Two inductive switches on a gripper's side watch this part, which moves with one jaw. Datum: the plane that the switches lie on, at the middle of a window below it.

- Window: 17.2 mm along the motion, 13.5 mm high, 8.3 mm deep, corners 2.2 mm.
- Motion: 2.02 mm each way from the middle.
- Switch centrelines run vertically, 6.15 mm either side of the middle.
- Each switch must change state near its own end of the motion. Sliding it 5 mm upward should shift that point from mid-stroke to the end.
- A 4 mm pin from the jaw carries the part. It lies 2.75 mm off the part's middle, at mid-height, and ends 3.3 mm below the datum.
- The gap to the switches, about 0.3 mm, must be adjustable with a key from below.
- 1,000 a year.

Inductive switches sense steel from farther off than aluminium or brass, and there is no load, so free-cutting 11SMnPb30 is milled from square bar and blackened.

At 12 × 12.5 mm the part moves in its window with about 0.6 mm to spare at each end. Its sensed face is a pad 2 mm high. For the lowest 3 mm the pad is 12 mm wide, so its edge passes a switch's centreline at about mid-stroke. Above that, both edges slant inward by 20°: 5 mm higher, the edge lies 5 × tan 20° = 1.8 mm further in, and the switch trips almost at the end.

A blind hole, 4.1 mm across and 4.7 mm deep, slides on the pin. An M3 thread from below takes a set screw that locks the part at the chosen gap. A small vee down the face marks the centre for setting.

CAD program (FreeCAD, mm):

```python
"""Target. Origin in the middle of the face that the switches sense."""

import math
import FreeCAD as App
import Part
from FreeCAD import Vector

M3 = (3, 0.5, 2.5)
MOUTH = 0.2  # chamfer of the hole for the pin
TARGET_W, TARGET_H, TARGET_R, TARGET_LINE = 12, 12.5, 1.5, 0.3
PAD_H, PAD_ANGLE, PAD_STRAIGHT = 2, 20, 3  # height, slant, and length at full width
TARGET_T = 7.5
PIN_OFF = 2.75
TARGET_HOLE, TARGET_HOLE_DEEP, SET_SCREW_X = 4.1, 4.7, -4.9


def pad_edge(side):
    """Ends (y, z) of a slanted edge of the target's pad, the lower first."""
    start, slope = PAD_STRAIGHT - TARGET_H / 2, math.tan(math.radians(PAD_ANGLE))
    return [(side * (TARGET_W / 2 - (z - start) * slope), z) for z in (start, TARGET_H / 2)]


def prism(points, direction):
    """Solid from a closed outline, extruded along direction."""
    return Part.Face(Part.makePolygon(points + points[:1])).extrude(direction)


target = Part.makeBox(TARGET_T, TARGET_W, TARGET_H, Vector(-TARGET_T, -TARGET_W / 2, -TARGET_H / 2))
corners = [e for e in target.Edges if abs(e.CenterOfMass.x + TARGET_T / 2) < 1e-6]
target = target.makeFillet(TARGET_R, corners)

# The pad's slanted edges
for side in (1, -1):
    outline = [Vector(0, y, z) for y, z in [*pad_edge(side), (side * TARGET_W / 2, TARGET_H / 2)]]
    target = target.cut(prism(outline, Vector(-PAD_H, 0, 0)))

# Centre line
outline = [
    Vector(0, -TARGET_LINE, -TARGET_H / 2),
    Vector(0, TARGET_LINE, -TARGET_H / 2),
    Vector(-TARGET_LINE, 0, -TARGET_H / 2),
]
target = target.cut(prism(outline, Vector(0, 0, TARGET_H)))

# Holes for the pin and the set screw
pin = Vector(-TARGET_T, PIN_OFF, 0)
target = target.cut(Part.makeCylinder(TARGET_HOLE / 2, TARGET_HOLE_DEEP, pin, Vector(1, 0, 0)))
target = target.cut(Part.makeCone(TARGET_HOLE / 2 + MOUTH, TARGET_HOLE / 2, MOUTH, pin, Vector(1, 0, 0)))
target = target.cut(Part.makeCylinder(M3[0] / 2, TARGET_H, Vector(SET_SCREW_X, PIN_OFF, -TARGET_H)))

result = target.removeSplitter()
Part.show(result)
```
